A shopping basket's wheel needs a quiet tread that grips wet shop floors. Your datum is the wheel's centre, which must run 20 mm above the floor.

The tread goes on a PP hub. The hub's rim is 34 mm in diameter and 12 wide, falling away by 0.1 mm toward each edge, with a ridge round its middle, 36 mm across and 2 wide. A fixed hood passes 23.9 mm above the centre at its nearest. A full basket puts 84 N on each wheel, and 167 N on one at a kerb. The tread must stay on without glue. Quantity: 300,000 a year.

The running height fixes the diameter at 40 mm, which leaves nearly 4 mm under the hood. I mould the tread over the hub in a TPE grade that bonds to PP, so there is no glue and no stretching-on by hand. The bond holds it against turning, and the hub's ridge, which sinks 1 mm into it, against sliding off sideways.

The rubber is 3 mm thick beside the ridge and 2 over it, an even section that fills and cools evenly. It covers the rim's full 12 mm. The tread is crowned by 0.5 mm, so that it runs on its middle, and its edges are rounded to 1.5 mm so that there is no sharp lip to tear at a kerb.

The part in FreeCAD (millimetres):

```python
"""Tyre. A crowned tread, moulded over the hub."""

from math import atan2, cos, pi, radians, sin, sqrt, tan
import FreeCAD as App
import Part
from FreeCAD import Vector

DRAFT = 1
WHEEL_D, TYRE_W, TYRE_CROWN, TYRE_EDGE = 40, 12, 0.5, 1.5
HUB_D, HUB_RIDGE = 34, 1


def slope(angle):
    return tan(radians(angle))


r, half = WHEEL_D / 2, TYRE_W / 2
hub_r = HUB_D / 2
lean = half * slope(DRAFT)

# The crown's arc, and the centre of the edge rounding that touches it from inside.
crown_r = (half**2 + TYRE_CROWN**2) / (2 * TYRE_CROWN)
crown_x = r - crown_r
edge_z = half - TYRE_EDGE
edge_x = crown_x + sqrt((crown_r - TYRE_EDGE) ** 2 - edge_z**2)
touch = atan2(edge_z, edge_x - crown_x)
middle = (touch + pi / 2) / 2

crown_end = (crown_x + crown_r * cos(touch), crown_r * sin(touch))
edge_mid = (edge_x + TYRE_EDGE * cos(middle), edge_z + TYRE_EDGE * sin(middle))


def point(x, z):
    return Vector(x, 0, z)


def edge_arc(side):
    return Part.Arc(
        point(crown_end[0], side * crown_end[1]),
        point(edge_mid[0], side * edge_mid[1]),
        point(edge_x, side * half),
    ).toShape()


crown = Part.Arc(
    point(crown_end[0], -crown_end[1]), point(r, 0), point(*crown_end)
).toShape()

# The bore follows the hub's drafted rim and the ridge that keys the tyre.
bore = Part.makePolygon([
    point(edge_x, half),
    point(hub_r - lean, half),
    point(hub_r, HUB_RIDGE),
    point(hub_r + HUB_RIDGE, HUB_RIDGE),
    point(hub_r + HUB_RIDGE, -HUB_RIDGE),
    point(hub_r, -HUB_RIDGE),
    point(hub_r - lean, -half),
    point(edge_x, -half),
])

section = Part.Face(Part.Wire([crown, edge_arc(1)] + bore.Edges + [edge_arc(-1)]))

result = section.revolve(Vector(0, 0, 0), Vector(0, 0, 1), 360)
Part.show(result)
```
